In the wrist joints of a robot arm, four wires in a 5 mm bundle run along the axis, inside a hollow motor shaft that turns at up to 3,000 rpm. They need a lining that turns with the joint's slow output, at 30 rpm at most, and that also carries the output's position ring to the far end. Distances run from the floor of a 7.5 mm bore, 9 mm deep, in the aluminium output flange. The motor shaft, with a 9 mm bore, extends from 14 to 92 mm. The position ring has a 7.5 mm bore, is 4 mm thick and must sit 0.6 mm beyond the shaft; an M2.5 set screw through its middle holds it on the lining. A fixed plastic bush, 7.54 mm in bore, starts at 97.5 mm and has an inner stop at 100.1 mm. Loads are friction, wire twist and the press of the set screw. 300 are needed a year.

The wires and the shaft leave only the space between 5 and 9 mm diameter. Drawn 6061 tube of 8 × 1 mm fits it: the 6 mm bore clears the bundle, and 0.5 mm per side is left to the spinning shaft. Only the two ends are turned.

The flange end is 7.53 mm across, a 0.03 mm press fit in the 7.5 mm bore. That is enough for the small torque and needs no screw. This seat is 9.5 mm long in a 9 mm bore, so the tube's end meets the floor before its shoulder can touch the flange.

At the other end the tube is turned to 7.48 mm from 92.6 mm onward. The shoulder left there sets the position ring's 0.6 mm gap from the shaft without any adjustment. The same diameter then runs in the plastic bush. The tube is 99.6 mm long and so ends 0.5 mm short of the bush's stop. The wall left at this end is 0.74 mm. At a usual 0.5 N m the ring's set screw would press on it with about 1,000 N and dent it. The ring carries almost no load, so the screw is tightened to only 0.05 N m, with thread locker. That gives about 100 N and, spread over 6 mm of tube, bends the wall to about 200 MPa; 6061-T6 yields at 276 MPa.

CAD program (build123d, mm):

```python
"""Small cable tube. The floor of the flange's bore lies at z = -54.5, and z rises toward the position ring."""

from types import SimpleNamespace as Sizes
from build123d import *

BAND_STRETCH = 0.021
CABLE_TUBE_PRESS = 0.03
LARGE = Sizes(
    name="Large", r=60, nose_r=59, port_r=56.5, port=64, output=76.5, front=-66.5, step=-40, rim=43, tilt=17, top=74, blend=4, cap_wall=2.5, cap_edge=6,
    plate=4, plate_r=55, neck_r=42, screw=5, screw_l=12, screw_r=48, washer=(10, 1), keyhole=10.8, rib=4, well=26, well_x=44.5, pocket_r=(17, 52), pocket_depth=20, way=8, way_x=49,
    gear_r=53.5, gear_face=-63, gear_flange=-42, gear_seat=-24, gear_screw=5, gear_screws=8, gear_screw_r=48, gear_screw_l=40, gear_screw_z=-54.5, o_ring=74,
    cup_r=31, roller_r=40, roller_back=-50, output_seal=(85, 4), inner_seal=(20, 26, 4), out_screw=6, out_screws=8, out_screw_r=30, out_screw_l=14, wave=(-35, -26),
    bearing="6805", bearing_size=(25, 37, 7), seal=(40, 5), stator_r=(28, 42.5), stack=(-15, 8), winding=3.5, rotor_bore=45, bearing_boss=(43, 48), shoulder=14, cavity_r=53.5,
    shaft_bore=17, shaft_end=22, flat=0.8, tube=(15, 1.5), tube_seat=14, rear_t=5, hub_r=22, notch=(36, 10),
    solenoid=(16, 13), solenoid_stud=5, brake_r=33, pin=5, stroke=4, star=(26, 37, 2), motor_ring=(44, 4), output_ring=(26, 4),
    clutch=Sizes(d=28, newtons=150, lining=(23, 38), plate=1.5), motor_lead=4.5, guard_screw_r=29,
    circlip=Sizes(groove=21, free=26.6, t=1.2, lug=4.2), bearing_clip=Sizes(groove=23.9, free=28.3, t=1.2), bore_clip=Sizes(groove=39, free=32.5, t=1.5),
    standoff=4, standoff_r=47, standoffs=(32, 13), board_r=52.5, terminal=Sizes(pitch=5.08, mouth=5.3, entry=5), power_wire=2.8, bus_wire=1.4, bundle=7.2,
    motor="1.5 N m 450 W", gear="25", rated=115, peak=200, speed=150)
SMALL = Sizes(
    name="Small", r=40, nose_r=39, port_r=37.5, port=45, output=57.5, front=-47.5, step=-31, rim=31, tilt=15, top=60, blend=3, cap_wall=2, cap_edge=5,
    plate=3, plate_r=36, neck_r=26.5, screw=3, screw_l=8, screw_r=31, washer=(7, 0.5), keyhole=7.6, rib=3, well=18, well_x=28, pocket_r=(12, 34), pocket_depth=14, way=8, way_x=31.5,
    gear_r=36.5, gear_face=-45.5, gear_flange=-30, gear_seat=-20, gear_screw=4, gear_screws=6, gear_screw_r=32, gear_screw_l=25, gear_screw_z=-38, o_ring=46,
    cup_r=18, roller_r=24, roller_back=-36, output_seal=(54, 3), inner_seal=(11, 17, 4), out_screw=4, out_screws=6, out_screw_r=16, out_screw_l=12, wave=(-28, -21),
    bearing="6802", bearing_size=(15, 24, 5), seal=(26, 4), stator_r=(15, 25), stack=(-6, 7), winding=2.5, rotor_bore=19, bearing_boss=None, shoulder=12, cavity_r=36,
    shaft_bore=9, shaft_end=13, flat=0.7, tube=(8, 1), tube_seat=7.5, rear_t=4, hub_r=15, notch=(20, 8),
    solenoid=(12, 11), solenoid_stud=4, brake_r=21.5, pin=4, stroke=3, star=(18, 24, 1.5), motor_ring=(30, 4), output_ring=(17, 4),
    clutch=Sizes(d=18, newtons=35, lining=(14, 22), plate=1), motor_lead=3, guard_screw_r=21,
    circlip=Sizes(groove=12.4, free=16.4, t=1, lug=3.4), bearing_clip=Sizes(groove=14.3, free=17.1, t=1), bore_clip=Sizes(groove=25.2, free=20.8, t=1.2),
    standoff=3, standoff_r=30.5, standoffs=(28, 7), board_r=35, terminal=Sizes(pitch=3.5, mouth=4.5, entry=3), power_wire=1.9, bus_wire=1.2, bundle=5,
    motor="0.35 N m 110 W", gear="14", rated=11, peak=34, speed=180)
BOARD_T = 1.6
CLUTCH = Sizes(free=10, fitted=5, lining_t=1, friction=0.35, drawn_into=0.3)
AIR_GAP = 0.6
GUARD = Sizes(floor=1.5, wall=1.2, gap=1, play=0.3, rim=4.5, screw=(3, 8), angle=150, boss=8.6, boss_t=4, window=6)
CRADLE = Sizes(wall=1.2, flange=1.2, groove=3.4, bead=0.9, flat=0.5, play=0.7, lead_in=0.5)
MOTOR = Sizes(clear=1, overhang=1, ledge=1.5, collar=(1.5, 2))
for m in (LARGE, SMALL):  # the stack from the gear to the cap
    m.shaft_nose = m.roller_back - m.inner_seal[2] - 0.5
    m.wave_clip_z = m.wave[0] - m.circlip.t
    m.wave_land = m.wave_clip_z - 1.6
    m.front_bearing = m.gear_seat + m.seal[1] + 1
    m.bearing_seat = m.bearing_size[1] + 0.02  # the front bearing floats; the rear one locates the shaft
    m.bearing_top = m.shoulder + m.bearing_size[2]
    m.hub_top = m.bearing_top + 3
    m.band_bore = round(2 * m.plate_r * (1 - BAND_STRETCH), 1)
    m.web_top = m.front_bearing + m.bearing_size[2]
    m.rotor_z = (m.stack[0] - MOTOR.overhang, m.stack[1] + MOTOR.overhang)
    m.collar_z = m.rotor_z[1] if m.bearing_boss else m.rotor_z[0] - MOTOR.collar[1]
    m.motor_floor = min(m.web_top, m.stack[0] - m.winding - MOTOR.clear)
    m.boss_foot_z = m.rotor_z[0] - MOTOR.clear
    m.rear_top = m.shoulder + m.rear_t
    m.star_z = m.rear_top + m.solenoid[1] + 2
    m.linings = (m.star_z - CLUTCH.lining_t, m.star_z + m.star[2])
    m.clutch_z = m.linings[0] - m.clutch.plate - CLUTCH.fitted
    m.thrust_plates = (m.clutch_z - m.clutch.plate, m.clutch_z + CLUTCH.fitted, m.linings[1] + CLUTCH.lining_t)
    m.circlip_z = m.thrust_plates[2] + m.clutch.plate
    m.ring_z = m.circlip_z + m.circlip.t
    m.shaft_top = m.ring_z + m.motor_ring[1]
    m.output_ring_z = m.shaft_top + AIR_GAP
    m.board_z = m.rear_top + m.standoffs[0]
    m.board_top = m.board_z + BOARD_T
    m.boss_z = m.board_top + m.standoffs[1]
    m.tube_z = (3 - m.output, m.board_top - 0.5)
    m.guard_z = m.rear_top + m.solenoid[1] - GUARD.floor
    m.guard_r = m.star[1] + GUARD.gap + GUARD.wall
    m.cradle_r = m.bundle / 2 + CRADLE.wall
DOWN = (Align.CENTER, Align.CENTER, Align.MAX)
CUT = Mode.SUBTRACT


def chamfered(corners):
    """The points of an outline whose corners are (u, v), or (u, v, chamfer)."""
    points = []
    for before, corner, after in zip(corners[-1:] + corners[:-1], corners, corners[1:] + corners[:1]):
        here = Vector(corner[:2])
        ends = [here + (Vector(p[:2]) - here).normalized() * corner[2] for p in (before, after)] if len(corner) > 2 else [here]
        points += [(p.X, p.Y) for p in ends]
    return points


def outline(corners, plane=Plane.XZ):
    with BuildSketch(plane) as sketch:
        Polygon(*chamfered(corners), align=None)
    return sketch.sketch


def drill(patterns):
    for h in patterns:
        with Locations(*[Plane(p, z_dir=-h.along) for p in h.at]):
            Cylinder(h.d / 2, h.depth, align=DOWN, mode=CUT)
            if h.drilled > h.depth:
                Cylinder((h.d - (h.pitch or 0.3)) / 2, h.drilled, align=DOWN, mode=CUT)
            if h.sink:
                Cone(h.d / 2, h.sink / 2, (h.sink - h.d) / 2, align=DOWN, mode=CUT)
            if h.head:
                Cylinder(h.head[0] / 2, h.head[1], align=DOWN, mode=CUT)


def cable_tube_section(m):
    """One end is pressed into the output flange; the other carries the output's encoder ring against a shoulder."""
    (z0, z1), r, bore = m.tube_z, m.tube[0] / 2, m.tube[0] / 2 - m.tube[1]
    tight, free = (m.tube_seat + CABLE_TUBE_PRESS) / 2, m.tube_seat / 2 - 0.01
    return [(bore, z0), (tight, z0, 0.2), (tight, m.gear_face + 0.5), (r, m.gear_face + 0.5), (r, m.output_ring_z), (free, m.output_ring_z), (free, z1, 0.2), (bore, z1)]


corners = cable_tube_section(SMALL)
patterns = ()

with BuildPart() as part:
    revolve(outline(corners), Axis.Z)
    drill(patterns)

result = part.part
```
